Between two parallel sliding fingers sits a passive interlock: when one finger retracts, it must block the other, which may be pushed back with 150 N. From its pivot, a fixed upright needle 4 mm in diameter, the fingers' hardened flanks lie 7.76 mm to each side, and a finger that is out ends 1.2 mm behind the pivot, with its corners ramped at 60 degrees to the flank over the last 1.5 mm. The greased pocket is 8.2 mm high and reaches from 5.3 mm ahead of the pivot to 8.2 mm behind it; the yearly need is 3,000, and no spring or drive may be relied on.

A three-cornered rocker does the job with one moving piece. Its two lobes, of 2 mm radius, are centred 7.8 mm from the pivot and 60 degrees to either side of the rearward line. At rest they reach 8.7 mm out, so each stands 1 mm in its finger's path.

A retracting tail turns the cam 12 degrees until the lobe rests on the finger's flank. The other lobe then stands 1.6 mm behind the neighbour's flank line and blocks its tail. The first flank prevents the cam from turning back.

At 150 N the lobe on that flank carries about 250 N over 7.4 mm, a contact pressure near 780 MPa. That calls for hard steel: 420 stainless, milled soft from flat bar and hardened to 52 HRC, with bore and faces then ground. The 4.05 mm bore turns freely on the needle, with 2.0 mm of wall at the thinnest place. At 8 mm thick it has 0.2 mm of play in height.

The part in CadQuery (millimetres):

```python
"""Cam."""

from math import cos, radians
import cadquery as cq

EDGE = 0.3  # broken edges and lead-ins
CAM_T = 8
CAM_BORE = 4.05
CAM_FLANK, CAM_BACK, CAM_NOSE_R, CAM_LOBE_R = 4, 5.9, 3, 2  # a right-angled triangle round the pivot


def cam_corners():
    """Nose and both lobes, clockwise round the pivot: x, y and radius."""
    nose = CAM_FLANK / cos(radians(45))
    return [(-nose, 0, CAM_NOSE_R), (CAM_BACK, CAM_BACK + nose, CAM_LOBE_R), (CAM_BACK, -CAM_BACK - nose, CAM_LOBE_R)]


cam = cq.Workplane("XY").polyline([(x, y) for x, y, _ in cam_corners()]).close().extrude(CAM_T)
for x, y, radius in cam_corners():
    cam = cam.edges(cq.selectors.NearestToPointSelector((x, y, CAM_T / 2))).fillet(radius)

cam = cam.faces(">Z").workplane(origin=(0, 0, 0)).hole(CAM_BORE)
cam = cam.faces("|Z").edges().chamfer(EDGE)

result = cam
```
